This is the right-hand frame member of a small tracked robot. Positions are (y, z) in mm: y rearward from the first road axle, z up from the ground.

- Five stub axles outside, on M4 screws with 15 mm washers: (-28, 57.5), (0, 24), (93, 24), (186, 24), (224, 62.3). The last needs 6 mm of travel along y. Each may carry 65 N, 30 mm outboard.
- Gearmotor inside, axis (125.5, 96.5): 7 mm boss, M3 holes 8.5 mm above and below. It must slide 26 mm rearward for removal.
- Deck underside at z = 117.5. M3 screws at y = 78, 108, 172, 202, 8 mm inboard of the plate's inner face. M3 board screws pass at y = 85, 101, 179, 195, 12.5 mm inboard.
- M3 screws to cross members: (4, 44.5), (30, 44.5), (-7.4, 66.8), (-1.6, 73), (18, 78.5), (46, 78.5).
- 12 mm ground clearance.
- 2,000 a year.

The plate has to join many points in one plane and hold up a deck at right angles to it. One laser-cut sheet of 2 mm aluminium 5052-H32 with a single bend does both, and needs no press tool at 2,000 a year.

The top flange reaches 18 mm inboard, enough for both rows of deck holes. The board holes in it are 3.8 mm, which allows for scatter in the bend.

Round lobes of 8.5 mm radius back the 15 mm washers at the front and road axles, and leave 15.5 mm to the ground. Between the road axles the lower edge arches up. The rear axle has a slot 10.5 mm long and 4.5 mm wide, for its 6 mm of travel. The motor's boss has a 7.4 mm slot, 33.4 mm long, so the motor can slide back without spreading the frame.

Three windows save about 12 g. Nine M3 holes are spare.

The part in build123d (millimetres):

```python
"""Right side plate. Here x and y are the brief's y and z, from the same origin; z = 0 is the inner face, and the flange reaches inboard towards +z."""

import math
from build123d import *

SHEET = 2
BEND_R = 2
INNER = 66  # centre line to the inner face of a side plate
M3_CLEAR = 3.4
M4_CLEAR = 4.5
FLANGE_BOARD_HOLE = 3.8  # under a board hole; wide enough for the scatter of the bend
SLOT_W = 3
ROAD_Z = 24
ROAD_PITCH = 93
ROAD_WHEELS = [(k * ROAD_PITCH, ROAD_Z) for k in range(3)]
FRONT_IDLER = (-28, 57.5)
REAR_IDLER = (224, 62.3)
SPROCKET = (125.5, 96.5)
ROOF_Z = 117.5  # top of the flange that carries the deck
ROOF_FRONT, ROOF_REAR = 66, 214
ROOF_EDGE_X = 48
LOBE_R = 8.5
ARCH_Z, ARCH_END_Z, ARCH_END_Y = 29, 20.5, 7
NOSE = [(-23, 66), (-1.5, 89.5), (49, 89.5), (77, 109)]  # foot of the grille, bonnet line, windscreen
NOSE_R = 5  # at the foot of the grille and the head of the windscreen
SPOILER = [(213, 109.5), (184, 107)]
TAIL, TAIL_R = (257, 56), 8
WINDOWS = [
    [(33, 71.5), (39, 54), (107, 54), (102, 71.5)],
    [(118, 71.5), (124, 54), (165, 54), (169, 61), (164, 68.5)],
    [(68, 95), (86, 95), (108, 109), (88, 109)],
]
WINDOW_R = 2
AXLE_SLOT_Z, AXLE_SLOT = 37, (13, 7)
SPARE_HOLES = [(118, 42), (99, 91), (112, 89), (111, 104), (134, 77), (142, 77), (150, 77), (200, 50), (212, 43)]
BOSS_HOLE, MOTOR_SLIDE = 7.4, 26  # a motor slides back past its twin and comes out with the frame standing
TENSION_TRAVEL = 6  # the rear axle's slot takes up more than one link of track
DECK_Y = 140
DECK_SCREW_X, DECK_SCREW_Y = 58, (-62, -32, 32, 62)
DECK_EDGE_HOLES = [(53.5, 39), (53.5, 55)]  # they go on through the side plates' flanges
BONNET_Z = 88.5
BONNET_SCREWS, BONNET_SCREW_DROP = (18, 46), 10
FLOOR_Z = 37  # underside
FLOOR_SCREWS, FLOOR_SCREW_RISE = (4, 30), 7.5
GRILLE_AT, GRILLE_SLOPE = (-13.7, 74.7), 47
GRILLE_SCREWS, GRILLE_SCREW_DROP = (-1.5, 7), 10
FLANGE_R = 2
MOTOR_HOLES = 17


def polar(radius, degrees, centre=(0, 0)):
    return centre[0] + radius * math.cos(math.radians(degrees)), centre[1] + radius * math.sin(math.radians(degrees))


def bearing_to(a, b):
    return math.degrees(math.atan2(b[1] - a[1], b[0] - a[0]))


def corners(sketch, *points):
    """The sketch's corners nearest to the points."""
    return [sketch.vertices().sort_by_distance((*p, 0))[0] for p in points]


def cut_slots(slots, width=SLOT_W):
    """Cuts slots (x, y, length) along x out of the open sketch."""
    for x, y, length in slots:
        with Locations((x, y)):
            SlotOverall(length, width, mode=Mode.SUBTRACT)


def bend_section(x, y, quarter):
    """The section of a right-angle bend about (x, y), in the quarter (signs of x and y) given."""
    with BuildSketch(mode=Mode.PRIVATE) as section:
        with Locations((x, y)):
            Circle(BEND_R + SHEET)
            Circle(BEND_R, mode=Mode.SUBTRACT)
            Rectangle(2 * (BEND_R + SHEET), 2 * (BEND_R + SHEET), align=tuple(Align.MIN if q > 0 else Align.MAX for q in quarter), mode=Mode.INTERSECT)
    return section.sketch


GRILLE_PLANE = Plane((0, *GRILLE_AT), x_dir=(1, 0, 0), z_dir=(0, *polar(1, GRILLE_SLOPE + 90)))
WALL_TOP = ROOF_Z - SHEET - BEND_R  # where the side plate's bend begins
FRAME_SCREWS = [
    *[(y, FLOOR_Z + FLOOR_SCREW_RISE) for y in FLOOR_SCREWS],
    *[tuple(GRILLE_PLANE.from_local_coords((0, v, -GRILLE_SCREW_DROP)))[1:] for v in GRILLE_SCREWS],
    *[(y, BONNET_Z - BONNET_SCREW_DROP) for y in BONNET_SCREWS],
]


def side_wall():
    """The upright part of a side plate."""
    first, last = ROAD_WHEELS[0], ROAD_WHEELS[-1]
    chin = bearing_to(FRONT_IDLER, first) - 90
    heel = bearing_to(last, TAIL) - math.degrees(math.acos(LOBE_R / math.dist(last, TAIL)))
    with BuildSketch(mode=Mode.PRIVATE) as wall:
        with BuildLine():
            Polyline(polar(LOBE_R, heel, last), TAIL, *SPOILER[::-1], (ROOF_REAR, WALL_TOP), (ROOF_FRONT, WALL_TOP), *NOSE[::-1],
                     polar(LOBE_R, 90, FRONT_IDLER), polar(LOBE_R, chin, FRONT_IDLER), polar(LOBE_R, chin, first), (first[0] + ARCH_END_Y, ARCH_END_Z))
            for y, _ in ROAD_WHEELS[:-1]:
                end = (y + ROAD_PITCH - ARCH_END_Y, ARCH_END_Z)
                ThreePointArc((y + ARCH_END_Y, ARCH_END_Z), (y + ROAD_PITCH / 2, ARCH_Z), end)
                Line(end, polar(LOBE_R, heel, last) if y + ROAD_PITCH == last[0] else (y + ROAD_PITCH + ARCH_END_Y, ARCH_END_Z))
        make_face()
        with Locations(FRONT_IDLER, *ROAD_WHEELS):
            Circle(LOBE_R)
        fillet(corners(wall, TAIL), TAIL_R)
        fillet(corners(wall, NOSE[0], NOSE[-1]), NOSE_R)
        fillet(corners(wall, *NOSE[1:-1], *SPOILER), WINDOW_R)
        for window in WINDOWS:
            with BuildSketch(mode=Mode.SUBTRACT) as opening:
                Polygon(*window, align=None)
                fillet(opening.vertices(), WINDOW_R)
        cut_slots([(y, AXLE_SLOT_Z, AXLE_SLOT[0]) for y, _ in ROAD_WHEELS], AXLE_SLOT[1])
        with Locations(FRONT_IDLER, *ROAD_WHEELS):
            Circle(M4_CLEAR / 2, mode=Mode.SUBTRACT)
        cut_slots([(*REAR_IDLER, TENSION_TRAVEL + M4_CLEAR)], M4_CLEAR)
        cut_slots([(SPROCKET[0] + MOTOR_SLIDE / 2, SPROCKET[1], MOTOR_SLIDE + BOSS_HOLE)], BOSS_HOLE)
        with Locations(SPROCKET):  # face of a 25 mm gearmotor
            with GridLocations(0, MOTOR_HOLES, 1, 2):
                Circle(M3_CLEAR / 2, mode=Mode.SUBTRACT)
        with Locations(*FRAME_SCREWS, *SPARE_HOLES):
            Circle(M3_CLEAR / 2, mode=Mode.SUBTRACT)
    return wall.sketch


def roof_flange():
    """The flat of a side plate's top flange, from the end of its bend."""
    with BuildSketch(mode=Mode.PRIVATE) as flange:
        with Locations((ROOF_FRONT, 0)):
            Rectangle(ROOF_REAR - ROOF_FRONT, INNER - BEND_R - ROOF_EDGE_X, align=Align.MIN)
        fillet(flange.vertices().group_by(Axis.Y)[-1], FLANGE_R)
        with Locations(*[(DECK_Y + y, INNER - BEND_R - DECK_SCREW_X) for y in DECK_SCREW_Y]):
            Circle(M3_CLEAR / 2, mode=Mode.SUBTRACT)
        for x, y in DECK_EDGE_HOLES:
            with Locations((DECK_Y, INNER - BEND_R - x)):
                with GridLocations(2 * y, 0, 2, 1):
                    Circle(FLANGE_BOARD_HOLE / 2, mode=Mode.SUBTRACT)
    return flange.sketch


def make_left_side_plate():
    with BuildPart() as plate:
        extrude(side_wall(), SHEET, dir=(0, 0, 1))
        extrude(Plane.YZ.offset(ROOF_FRONT) * bend_section(WALL_TOP, -BEND_R, (1, 1)), ROOF_REAR - ROOF_FRONT, dir=(1, 0, 0))
        extrude(Plane((0, ROOF_Z, -BEND_R), x_dir=(1, 0, 0), z_dir=(0, 1, 0)) * roof_flange(), SHEET, dir=(0, -1, 0))
    return plate.part


left = make_left_side_plate()
with BuildPart() as plate:
    mirror(left, Plane.XY)

result = plate.part
```
